A small three-phase alternator measures a servo motor's speed. This sheet is stacked to form its stator; 72,000 sheets a year, 24 to a stack 12 mm long.

- The stack is bonded into a 62 mm bore.
- Inside it runs a ring magnet, 37 mm across, with six poles, at up to 2,000 rpm: 100 Hz in the steel.
- The winding has nine coils of 28 turns of 0.56 mm wire, each coil side in a slot of its own.
- Slots get an insulating coat 0.13 mm thick, and the wires are laid in from the bore.
- The sheets are joined by weld seams along the outside, which must not stand out of it.
- A 3 mm pin from outside fixes the stack's angle, pointing at the middle of a tooth.

Nine coils have 18 sides, so there are 18 slots, three to a pole. The flux alternates at 100 Hz, which calls for thin electrical steel: M400-50A, 0.5 mm. At 72,000 a year a progressive die is the clear choice.

The sheet is 61.96 mm across with a 38 mm bore, 0.5 mm clear of the magnet. Teeth are parallel, 3.2 mm wide, and the ring behind the slots is also 3.2 mm, so neither chokes the other. Slot mouths are 1.6 mm: coated on both sides they still pass a 0.56 mm wire. The slots' outer ends are a full radius, with no sharp corner there for the coat to thin on.

The pin's notch, 3.1 mm wide and 2 mm deep, and three weld grooves of 1 mm radius all lie behind teeth, where the ring has most metal. The weld grooves cost it nothing; the notch's corners leave 2.6 mm to the slots beside it, so the flux there is up to a quarter denser than in the rest of the ring. The seams stay sunk in their grooves.

CAD program (CadQuery, mm):

```python
"""Tacho lamination."""

import math
import cadquery as cq

PIN_D = 3
SHEET_T = 0.5
TACHO = dict(d=61.96, bore=38, slots=18, tooth=3.2, mouth=1.6, shoulder=20.2, centre=25)
TACHO_NOTCH_W = PIN_D + 0.1
TACHO_NOTCH_H = 2
TACHO_WELDS = 3
TACHO_WELD_R = 1
TACHO_WELD_ANGLE = 60
CARRIER_BORE = 62


def polar(radius, degrees):
    return radius * math.cos(math.radians(degrees)), radius * math.sin(math.radians(degrees))


def slot_wall(sheet, x):
    """Half the width of a slot at x; the teeth are parallel."""
    half = math.radians(180 / sheet["slots"])
    return x * math.tan(half) - sheet["tooth"] / 2 / math.cos(half)


def slot_radius(sheet):
    return sheet["centre"] * math.sin(math.radians(180 / sheet["slots"])) - sheet["tooth"] / 2


def slot_shape(sheet):
    """A slot along +x, from its mouth in the bore to its round end."""
    r, centre, start = slot_radius(sheet), sheet["centre"], sheet["shoulder"]
    wall, mouth = slot_wall(sheet, start), sheet["mouth"] / 2
    inner = sheet["bore"] / 2 - 1
    dx, y = polar(r, 90 + 180 / sheet["slots"])
    return (
        cq.Workplane("XY")
        .moveTo(centre + dx, y)
        .lineTo(start, wall)
        .lineTo(start, mouth)
        .lineTo(inner, mouth)
        .lineTo(inner, -mouth)
        .lineTo(start, -mouth)
        .lineTo(start, -wall)
        .lineTo(centre + dx, -y)
        .threePointArc((centre + r, 0), (centre + dx, y))
        .close()
        .extrude(SHEET_T)
    )


def slotted_ring(sheet):
    slot = slot_shape(sheet).val()
    slots = (
        cq.Workplane("XY")
        .polarArray(0, 180 / sheet["slots"], 360, sheet["slots"])
        .eachpoint(lambda loc: slot.moved(loc))
    )
    return (
        cq.Workplane("XY")
        .circle(sheet["d"] / 2)
        .circle(sheet["bore"] / 2)
        .extrude(SHEET_T)
        .cut(slots)
    )


notch = (
    cq.Workplane("XY")
    .center(CARRIER_BORE / 2, 0)
    .rect(2 * TACHO_NOTCH_H, TACHO_NOTCH_W)
    .extrude(SHEET_T)
    .edges("|Z")
    .fillet(0.4)
)

welds = (
    cq.Workplane("XY")
    .polarArray(CARRIER_BORE / 2, TACHO_WELD_ANGLE, 360, TACHO_WELDS)
    .circle(TACHO_WELD_R)
    .extrude(SHEET_T)
)

result = slotted_ring(TACHO).cut(notch).cut(welds)
```
